- Weatherproof case for a thermal camera on one end of a robot's tilt shaft.
- Datum: line of sight as z, forward; the tilt axis crosses 7 mm below it at z 0.
- Shaft: from the +x side, 24 mm, two flats 21 mm apart that face along the line of sight, four M3 threads on an 18 mm circle in its end, at 45° to the flats, 12 mm cable bore. The end lies 33 mm from the line of sight. Screw heads on the head's housing end 5.8 mm before the shaft's end.
- Camera: 42 mm wide, z 14 to 81. With its carrier it reaches from 36.5 below the line of sight to 21 above, and slides in from behind on a flat cap.
- The cap's O-ring runs 0.9 to 2.9 mm inside the outline; M3 screws at y ±40.5.
- Germanium window, 44 × 3 mm.
- Sun shield: underside at y 52, M3 screws at z -59.5 and 50.5.
- 6 N m if it jams; IP55.
- 100 a year.

Rain, a sealed mouth and a shaft socket ask for one closed body. Milling it from solid would cut away most of the block, and 100 a year don't pay for a die. So it is sand cast in A356 round a core, and milled on five sides.

The body is 74 mm wide, 93 mm high and 171 mm long. Its 3.5 mm wall just gives the cap's O-ring a full land. Two ribs inside carry the cap's M3 threads, and two bosses on top the shield's.

The shaft enters a socket 4 mm deep with matching flats, so the side stays 1.8 mm clear of the housing's screws. If the pod jams, the flats bear about 76 MPa at their edges, with no help from the screws. The M3 screws clamp a 4 mm floor; they and the driver enter through a 25 mm hole in the outer side, which is plugged later. An 11 mm hole passes the cable.

In front, a 45 mm recess, 5 mm deep, takes the window round a 37 mm opening.

The part in CadQuery (millimetres):

```python
"""Thermal pod."""

import math
import cadquery as cq

PITCH = {3: 0.5, 4: 0.7, 5: 0.8, 6: 1, 8: 1.25, 12: 1.75}
CORE = {3: 2.5, 4: 3.3, 5: 4.2, 6: 5, 8: 6.8}
CLEAR = {3: 3.4, 4: 4.5, 5: 5.5, 6: 6.6, 8: 9}
TRACK = 24
LEAD_IN = 0.5
SHAFT_END = 110
SHAFT_FLATS = 21
SHAFT_PCD = 18
POD_X, POD_UP, POD_W, POD_R, POD_EDGE, POD_WALL, POD_BACK, POD_FRONT = 143, 7, 74, 46.5, 12, 3.5, -80, 91
POD_SCREW_Y = 40.5
POD_RIB = 36.5
THERMAL_WINDOW = 45
PANE_SINK = 5
HOOD_Y, HOOD_L, HOOD_PITCH = 52, 191, 110
HOOD_Z = POD_FRONT - HOOD_L / 2
SIGNS = (-1, 1)

UP = (0, 0, 1)
DOWN = (0, 0, -1)
NORTH = (0, 1, 0)


def on(point, normal=UP):
    """A place on a face, with z out of the face."""
    return cq.Location(cq.Plane(origin=point, normal=normal))


def flatted(plane, radius, width):
    """A circle with two flats, width apart along the plane's x."""
    x = width / 2
    y = math.sqrt(radius**2 - x**2)
    return (
        cq.Workplane(plane)
        .moveTo(x, -y)
        .lineTo(x, y)
        .threePointArc((0, radius), (-x, y))
        .lineTo(-x, -y)
        .threePointArc((0, -radius), (x, -y))
        .close()
    )


def tapped(body, places, d, depth):
    """Blind tapped holes: the drill goes two pitches further and ends in its point."""
    r, drilled = CORE[d] / 2, depth + 2 * PITCH[d]
    tool = (
        cq.Workplane("XZ")
        .polyline([(0, 0), (d / 2, 0), (d / 2, -depth), (r, -depth), (r, -drilled), (0, -drilled - 0.6 * r)])
        .close()
        .revolve(360, (0, 0, 0), (0, 1, 0))
        .val()
    )
    for place in places:
        body = body.cut(cq.Workplane(obj=tool.moved(place)))
    return body


POD_IN = POD_X - POD_W / 2
POD_SOCKET, POD_SEAT, POD_CABLE, POD_TAP = SHAFT_END - POD_IN, 8, 11, 9  # the socket's depth, and the seat of the shaft's screws, from the inner side
PANE_Z = POD_FRONT - PANE_SINK
POD_FLOOR = PANE_Z - 3
PLUG_D = 25
THERMAL_OPENING = THERMAL_WINDOW - 8
POD_SCREWS = [(0, s * POD_SCREW_Y) for s in SIGNS]
HOOD_POSTS = [on((0, HOOD_Y, HOOD_Z + s * HOOD_PITCH / 2), NORTH) for s in SIGNS]


def pod_block(back, front, inset=0):
    plane = cq.Plane(origin=(0, 0, back))
    return (
        flatted(plane, POD_R - inset, POD_W - 2 * inset)
        .extrude(front - back)
        .edges("|Z")
        .fillet(max(POD_EDGE - inset, 4))
    )


def pod_side(s, depth=0):
    """Where the tilt axis leaves the pod's s side."""
    return cq.Plane(origin=(s * (POD_W / 2 - depth), -POD_UP, 0), xDir=UP, normal=(s, 0, 0))


def pod_skin(back, front):
    posts = (
        cq.Workplane("XZ", origin=(0, HOOD_Y, HOOD_Z))
        .rarray(1, HOOD_PITCH, 1, 2)
        .circle(5)
        .extrude(HOOD_Y - POD_R + 2)
    )
    return pod_block(back, front).union(posts)


def pod_room(s, back):
    """The cored hollow of the pod on the s side of the head."""
    # ribs for the cap's screws
    ribs = (
        cq.Workplane("XY", origin=(0, 0, back))
        .pushPoints([(0, side * (POD_RIB + POD_R) / 2) for side in SIGNS])
        .rect(9, POD_R - POD_RIB)
        .extrude(POD_FLOOR - back)
        .edges("|Z")
        .fillet(2)
    )
    boss = cq.Solid.makeCone(
        24, 15, POD_SEAT + 2, pnt=cq.Vector(-s * POD_W / 2, -POD_UP, 0), dir=cq.Vector(s, 0, 0)
    )
    return (
        pod_block(back, POD_FLOOR, POD_WALL)
        .cut(ribs)
        .edges("|Z")
        .filter(lambda e: abs(e.Center().x) < 5 and abs(e.Center().y) > POD_SCREW_Y)
        .fillet(3)
        .faces(">Z")
        .edges()
        .fillet(2)
        .cut(cq.Workplane(obj=boss))
    )


def pod_socket(plane, grow=0):
    return flatted(plane, TRACK / 2 + 0.04 + grow, SHAFT_FLATS + 0.06 + 2 * grow)


def pod_body(s):
    """The pod on the s side of the head, without its window."""
    inner, outer = pod_side(-s), pod_side(s)
    lead_in = cq.Solid.makeLoft(
        [pod_socket(inner, LEAD_IN).val(), pod_socket(pod_side(-s, LEAD_IN)).val()], True
    )
    body = (
        pod_skin(POD_BACK, POD_FRONT)
        .cut(pod_room(s, POD_BACK))
        .cut(pod_socket(inner).extrude(-POD_SOCKET))
        .cut(cq.Workplane(obj=lead_in))
        .cut(cq.Workplane(outer).circle(PLUG_D / 2).extrude(-(POD_W - POD_SEAT)))
        .cut(cq.Workplane(inner).circle(POD_CABLE / 2).extrude(-POD_SEAT))
        .cut(cq.Workplane(inner).polarArray(SHAFT_PCD / 2, 45, 360, 4).circle(CLEAR[3] / 2).extrude(-POD_SEAT))
    )
    return tapped(body, HOOD_POSTS + [on((x, y, POD_BACK), DOWN) for x, y in POD_SCREWS], 3, POD_TAP)


pod = (
    pod_body(-1)
    .cut(cq.Workplane("XY", origin=(0, 0, PANE_Z)).circle(THERMAL_WINDOW / 2).extrude(POD_FRONT - PANE_Z))
    .cut(cq.Workplane("XY", origin=(0, 0, POD_FLOOR)).circle(THERMAL_OPENING / 2).extrude(POD_FRONT - POD_FLOOR))
)

result = pod
```
